An idler gear on the outside of a toy's body has a plastic stem that reaches in through the wall. Something on the inside must stop it from falling out, and turn with it.

- Stem: 3.2 mm across, ending in a shoulder. From there a pin, 2.3 mm at its root, runs on to a second bearing and must stay free. It ends 9.6 mm beyond the shoulder.
- The wall's boss, 5.8 mm across, ends 3.25 mm from the shoulder, on the gear's side. The stem turns in it, and needs a little end play.
- The second bearing begins 6.6 mm beyond the shoulder.
- Nothing else lies within 5 mm of the axis.
- A child fits it by thumb, without glue, and must not be able to push it on too far.
- Loads are light: spur gears, 10 rpm, and now and then a tug on the gear.
- 100,000 a year.

A cap with a floor answers the risk of pushing too far: the floor meets the stem's shoulder and sets the place. It is 2.5 mm thick, with a 2.4 mm hole that clears the pin.

The cap is 5.6 mm long, so 3.1 mm of it grips the stem, and its rim stops 0.15 mm short of the boss. That is the end play outward. The rim is 5.8 mm across, which gives it the boss's whole face to run on.

For a thumb fit, a plain bore would need a close tolerance. Five sharp ribs stand on a 3.0 mm circle instead, and the 3.2 mm stem crushes them; between them there is 0.1 mm of room. Moulded ABS lets the ribs yield without splitting the wall of about 1.2 mm. The floor's outer edge is rounded by 0.6 mm.

The pin stands out of the floor once the cap is home, so a bare thumb meets the pin, and a push from one side tilts the cap and can bend the pin. The child therefore pushes with one of the kit's eye cups, which are fitted later. The gear lies flat on the table, the back of the eye cup goes over the pin, and the thumb presses in its 15.5 mm mouth. The eye cup's middle is 7.5 mm tall, with a 2.7 mm hole right through it. A floor of 1.3 mm would leave 9.6 - 1.3 = 8.3 mm of pin, 0.8 mm too much. The floor of 2.5 mm leaves 9.6 - 2.5 = 7.1 mm, which ends 0.4 mm short of the thumb, and it stays 6.6 - 2.5 = 4.1 mm clear of the second bearing. The kit's instructions must show this step, and the eye cup's designer is asked to keep that hole and height.

CAD program (FreeCAD, mm):

```python
"""Retainer. A cap that is pressed on the idler's stem up to its shoulder; z = 0 is the outer face of its floor, through which the tail pin passes.
The shoulder meets the floor at z = 2.5, and +z points to the gear."""

import FreeCAD as App
import Part
from FreeCAD import Vector
import math

DRAFT = 0.75
LEAD_IN = 0.2
CRUSH = 0.2
CRUSH_RIBS, RIB_ROOM = 5, 0.1  # their number, and the play between them
BUTTON_EDGE = 0.6
STEM_D = 3.2
TAIL_PIN_ROOT_D = 2.3
RETAINER_D, RETAINER_LENGTH, RETAINER_FLOOR = 5.8, 5.6, 2.5  # the floor leaves 7.1 of the pin, less than the 7.5 of the eye cup that pushes the cap home


def socket_section(peg_d):
    """Sharp ribs that a round peg crushes to fit, with room between them; one lies toward -y."""
    flat = (peg_d + RIB_ROOM) / 2
    tip = (peg_d - CRUSH) / 2
    half_rib = flat - tip  # the ribs have square edges
    half_side = flat * math.tan(math.pi / (2 * CRUSH_RIBS))
    step = 360 / CRUSH_RIBS
    points = []
    for i in range(CRUSH_RIBS):
        turn = App.Rotation(Vector(0, 0, 1), -90 + i * step)
        for x, y in [(flat, -half_side), (flat, -half_rib), (tip, 0), (flat, half_rib), (flat, half_side)]:
            points.append(turn.multVec(Vector(x, y, 0)))
    return Part.Face(Part.makePolygon(points + [points[0]]))


def socket(peg_d, start, end):
    """A hole with crush ribs along z, and a lead-in at start."""
    section = socket_section(peg_d).translated(Vector(0, 0, start))
    hole = section.extrude(Vector(0, 0, end - start))
    radius = (peg_d - CRUSH - RIB_ROOM) / 2
    lead = LEAD_IN + CRUSH / 2
    mouth = Part.makeCone(radius, radius + lead, lead, Vector(0, 0, start - lead))
    return hole.fuse(mouth)


floor_radius = RETAINER_D / 2 - RETAINER_LENGTH * math.tan(math.radians(DRAFT))
cap = Part.makeCone(floor_radius, RETAINER_D / 2, RETAINER_LENGTH)
cap = cap.makeFillet(BUTTON_EDGE, [e for e in cap.Edges if abs(e.CenterOfMass.z) < 0.01])
cap = cap.cut(socket(STEM_D, RETAINER_LENGTH, RETAINER_FLOOR))
cap = cap.cut(Part.makeCylinder((TAIL_PIN_ROOT_D + RIB_ROOM) / 2, RETAINER_LENGTH))

result = cap.removeSplitter()
Part.show(result)
```
